- Links a reducer to a bevel pinion in a robot's wrist, and carries the bearing that locates them. One per robot, 300 a year.
- Datum: the reducer's output face, distances measured inward along its axis.
- Reducer output: 54 mm across, spigot 20 mm across and 3 mm long, six M4 screws on a 30 mm circle, pushed in from the reducer's side.
- Bearing: bore 50 mm, from 0 to 5 mm. Its inner ring must be held on both faces.
- Pinion: back face at 7 mm, behind a shim of 0.5 mm nominal. Spigot 20 mm, reaching back to 4 mm. Threads for the M4 screws, and for three M3 screws on the same circle.
- Pinion, shim and bearing must hold together on the bench before the reducer is fitted.
- A 3 mm dowel at 15 mm radius runs from the reducer output through this part and the shim into the pinion. Round the axis from it, the M4 screws stand at 30° and every 60° on, the M3 screws at 60°, 180° and 300°.
- Torque 22 N m peak, reversing, in grease.

Only 6.5 mm is free between output face and shim, so this is a thin stepped ring in C45, turned from bar.

The outside has a 50 mm seat with 0.01 mm grip, drawn 4.98 mm long to suit a ring of the full 5 mm. Behind it is a 54 mm shoulder, 1.5 mm thick, which backs the inner ring. The reducer's face holds the other side. On a seat of 5 mm it could miss the ring by up to 0.12 mm: bearing rings of this size are made to their nominal width or up to that much under, and the face would then land on this part first. So the seat is turned 5 mm long, and the end face is ground back to suit each bearing, before the dowel goes in, until the ring stands 0.01 to 0.03 mm proud. That takes off 0.15 mm at most, and leaves the M3 heads at least 0.35 mm deep.

One 20 mm bore runs right through. Both spigots enter it, so output and pinion are centred by the same surface. Seat, bore and end face are ground.

Six 4.5 mm holes let the M4 screws pass into the pinion. At 22 N m each carries 22 / (6 × 0.015) = 244 N. Between them are three counterbored holes for M3 screws, which hold the pinion and shim during bench assembly. Their heads sink 0.35 to 0.49 mm below the ground face, so the reducer seats flat. A reamed 3 mm hole takes the dowel.

The model, in OpenSCAD:

```openscad
// Trunnion. The reducer's output face, the datum, is at z = 39; inward is toward -z.

$fn = 96;
eps = 0.5;

GRIP = 0.01;
SHIM = 0.5;  // nominal; chosen in steps of 0.02 to set the bevel mesh
PRONG_SEAT = 50;

FLAT_OUTPUT = [54, -11];
FLAT_SPIGOT_D = 20;
EAR_BEARING = [50, 61, 5];  // bore, outside, width
EAR_PROUD = 0.02;  // the inner ring stands 0.01 to 0.03 past the end face, which is ground to suit each ring; drawn for one of nominal width
EAR_Z = PRONG_SEAT + FLAT_OUTPUT[1];
BEVEL_BACK = 32;

BEVEL_SCREW_CLEARANCE = 4.5;  // M4
TRUNNION_SCREW_CLEARANCE = 3.4;  // M3
TRUNNION_SCREW_COUNTERBORE = 6.5;
TRUNNION_SCREW_GRIP = 3.5;
TRUNNION_PIN_D = 3;
SCREW_CIRCLE = 30;
EDGE = 0.3;

bottom = BEVEL_BACK + SHIM;
shoulder = EAR_Z - EAR_BEARING[2];
top = EAR_Z - EAR_PROUD;

module ring(count, d, first = 0) {
    for (k = [0 : count - 1])
        rotate([0, 0, first + 360 * k / count])
            translate([d / 2, 0, 0])
                children();
}

module bore(d, z0, z1) {
    translate([0, 0, z0])
        cylinder(d = d, h = z1 - z0);
}

// The turned body, with its square outer corners chamfered.
module body() {
    flange_r = FLAT_OUTPUT[0] / 2;
    seat_r = (EAR_BEARING[0] + GRIP) / 2;
    bore_r = FLAT_SPIGOT_D / 2;

    rotate_extrude()
        polygon([
            [bore_r + EDGE, bottom],
            [flange_r - EDGE, bottom],
            [flange_r, bottom + EDGE],
            [flange_r, shoulder - EDGE],
            [flange_r - EDGE, shoulder],
            [seat_r, shoulder],
            [seat_r, top - EDGE],
            [seat_r - EDGE, top],
            [bore_r + EDGE, top],
            [bore_r, top - EDGE],
            [bore_r, bottom + EDGE]
        ]);
}

difference() {
    body();

    // Dowel pin
    translate([SCREW_CIRCLE / 2, 0, 0])
        bore(TRUNNION_PIN_D, bottom - eps, top + eps);

    // Bevel screws
    ring(6, SCREW_CIRCLE, 30)
        bore(BEVEL_SCREW_CLEARANCE, bottom - eps, top + eps);

    // Trunnion screws, with sunk heads
    ring(3, SCREW_CIRCLE, 60) {
        bore(TRUNNION_SCREW_CLEARANCE, bottom - eps, top + eps);
        bore(TRUNNION_SCREW_COUNTERBORE, BEVEL_BACK + TRUNNION_SCREW_GRIP, top + eps);
    }
}
```
